- Keeps the coils of a small stepper motor off the iron at each end of its stator, and shapes their ends. Datum: the stack's end face, z = 0.
- Stack: eight poles, 4 mm wide, at 45°. The slots between them run from 14.3 to 18.5 mm (measured to the poles' flats), with mouths 1.3 mm wide toward the bore.
- Polyester film, 0.2 mm, lines each slot as far as the end face; the insulation must overlap it. After winding, a wedge of the same film shuts each mouth from inside the slot, and stands 3 mm past the end face.
- Coils: 60 turns of 0.3 mm wire, wound in place, standing up to z 4.
- On one end a terminal plate rests at z 5, located in 1.8 mm wide openings between the poles.
- Rectified mains voltage; the driver stops the motor when the encoder at its rear reads 85 °C, and the winding is hotter than that.
- 10,000 a year.

Voltage and heat ask for a flame-retardant plastic, and the thin walls for one that flows. I mould it in unfilled PA6 V0. How much hotter than 85 °C the winding gets is still to be measured, by its resistance, at full current with the encoder at its limit; the grade's long-term temperature rating must lie above the result.

The body is an octagonal ring 5 mm high, so it guards the 4 mm coil ends and carries the terminal plate. Over each pole is a trough with a 0.8 mm floor between an inner and an outer flange, which keeps the turns from sliding off.

Eight noses reach 3.5 mm into the slots, inside the film, so no bare iron shows at the joint, except for 0.2 mm on each side of a mouth, which the wedge covers. They are about 0.6 mm thick: more would take room from the wire. They stand 0.23 mm off the iron, which is the film and a little play. The openings between the poles are 1.8 mm wide, more than the stack's mouths, so the moulding doesn't catch the wire as it is laid in.

Draft of 0.6° is enough at this depth. The same piece, turned over, serves both ends.

The model, in CadQuery:

```python
"""Insulator. Lies on the stack at z = 0; its noses reach into the slots, inside the film."""

from math import cos, radians, sin
import cadquery as cq

SHELL_DRAFT = 0.6
POLES = 8
POLE_WIDTH = 4
SHOE_BACK = 14.3
YOKE_FLAT = 18.5
FILM = 0.2
FILM_PLAY = 0.03
LINER, LINER_LENGTH, LINER_END, LINER_FLANGE, LINER_MOUTH = 0.8, 3.5, 0.8, 5, 1.8  # the insulator's noses lap the film


def polar(r, angle, about=(0, 0)):
    return about[0] + r * cos(radians(angle)), about[1] + r * sin(radians(angle))


def level(z):
    return cq.Workplane("XY", origin=(0, 0, z))


def octagon(z, flat):
    a = 180 / POLES
    return level(z).polyline([polar(flat / cos(radians(a)), (2 * i + 1) * a) for i in range(POLES)]).close()


def slot_corners(inset=0):
    """Corners of the winding slot that lies on +x between two poles, drawn in by inset."""
    a = 180 / POLES
    side, inner, outer = POLE_WIDTH / 2 + inset, SHOE_BACK + inset, YOKE_FLAT - inset
    half = [(inner / cos(radians(a)), 0), polar(side, 90 - a, polar(inner, -a)), polar(side, 90 - a, polar(outer, -a)), (outer / cos(radians(a)), 0)]
    return half + [(x, -y) for x, y in half[2:0:-1]]


def between_poles(corners):
    """Sketch of a polygon repeated in all the slots."""
    return cq.Sketch().parray(0, 180 / POLES, 360, POLES).polygon([*corners, corners[0]]).reset()


def insulator_windows():
    """The room for the wire in the eight slots, with their mouths; it is widest at the flanges."""
    mouth = [(SHOE_BACK + x, y * LINER_MOUTH / 2) for x, y in ((-1, -1), (3, -1), (3, 1), (-1, 1))]
    mouths = (
        level(LINER_FLANGE)
        .placeSketch(between_poles(mouth))
        .extrude(-LINER_FLANGE, taper=SHELL_DRAFT)
        # the noses' lips are parallel, as the mould's halves share them
        .faces("<Z").wires().toPending()
        .extrude(-LINER_LENGTH)
    )
    slots = (
        level(LINER_FLANGE)
        .placeSketch(between_poles(slot_corners(LINER)))
        .extrude(-LINER_FLANGE - LINER_LENGTH, taper=SHELL_DRAFT)
    )
    return mouths.union(slots)


noses = (
    level(0)
    .placeSketch(between_poles(slot_corners(FILM + FILM_PLAY)).vertices().fillet(1.5 * FILM))
    .extrude(-LINER_LENGTH, taper=SHELL_DRAFT)
)

# troughs for the coils' ends, between the inner and the outer flanges
troughs = (
    level(LINER_FLANGE)
    .polarArray((SHOE_BACK + YOKE_FLAT) / 2, 0, 360, POLES)
    .rect(YOKE_FLAT - SHOE_BACK - 2 * LINER, 2 * POLE_WIDTH)
    .extrude(LINER_END - LINER_FLANGE, taper=SHELL_DRAFT)
)

result = (
    octagon(0, YOKE_FLAT)
    .extrude(LINER_FLANGE, taper=SHELL_DRAFT)
    .union(noses)
    .cut(octagon(LINER_FLANGE, SHOE_BACK).extrude(-LINER_FLANGE, taper=SHELL_DRAFT))
    .cut(insulator_windows())
    .cut(troughs)
)
```
